Loose tubes of optical fibre, 2 to 3 mm thick, end in a row of slots inside a splice closure. This part closes the row and keeps the tubes from slipping. Measured from the row's centre, a split stud stands in the middle, 5 mm across, with barbs that catch 2 mm above the tops of the slot walls. Those walls leave a lane 11.2 mm wide along the row, and six slots lie on each side, out to 35 mm. Two sponge pads, 29 x 10 mm, sit under the part with their centres at ±20 mm, and each pushes back with up to 24 N. Fitters take it off and refit it with their fingers. 16,000 a year.

This is a small bar held at its middle and pushed up at both ends. I mould it in PA6-GF30 in a straight pull, 69.6 x 13 mm, so its long edges rest on the slot walls either side of the 11.2 mm lane. The floor is 2 mm thick to suit the stud's barbs, and a 5.2 mm square hole takes the stud.

That hole is the weak section, because only 7.8 mm of width is left beside it. With 24 N acting 17.4 mm from the hole's edge, a plain 2 mm bar would see about 80 MPa, more than twice the 35 MPa or so that PA6-GF30 carries for years. Two ribs along the edges, 1.4 mm thick and 3 mm high, bring it down to about 29 MPa. They stand on the outer face, so the underside stays flat for the pads. Low cross ribs lie between them.

The material is chosen for lasting load, because the pads push for as long as the row is closed. ABS would stand 29 MPa at first, but it carries only about 15 MPa for years, half of what the bar needs. The ends would creep upward and ease their hold on the tubes, and the bar could crack beside the hole. PA6-GF30 carries its 35 MPa even when moist, so the 29 MPa leave it some margin.

The model, in OpenSCAD:

```openscad
// Tube retainer, of PA6-GF30 because the pads load it for years.

$fn = 96;

wall = 2; // thickness of the floor
bank_slots = 6;
slot_pitch = 5;
retainer_size = [69.6, 13];
stud_hole = 5.2;

length = retainer_size[0];
w = retainer_size[1];
corner_r = 1;
taper = 2; // draft angle of all walls
eps = 0.01;

module floor_plate() {
    difference() {
        hull()
            for (x = [-1, 1], y = [-1, 1])
                translate([x * (length / 2 - corner_r), y * (w / 2 - corner_r), 0])
                    cylinder(h = wall, r1 = corner_r, r2 = corner_r - wall * tan(taper));
        cube([stud_hole, stud_hole, 2 * wall + 2 * eps], center = true);
    }
}

// drafted rib with its nominal size at z = 0, rooted eps deep in the floor
module rib(size, h) {
    root = [for (s = size) s + 2 * eps * tan(taper)];
    top = [for (s = size) s - 2 * h * tan(taper)];
    translate([0, 0, -eps])
        linear_extrude(height = h + eps, scale = [top[0] / root[0], top[1] / root[1]], slices = 1)
            square(root, center = true);
}

module retainer() {
    floor_plate();

    // stiffening ribs
    for (y = [-(w - 1.8) / 2, (w - 1.8) / 2])
        translate([0, y, wall])
            rib([length - 2, 1.4], 3);

    // finger ribs
    for (x = [18.5, -18.5], i = [0 : bank_slots - 1])
        translate([x + (i - (bank_slots - 1) / 2) * slot_pitch, 0, wall])
            rib([1.4, w - 2], 1.5);
}

retainer();
```
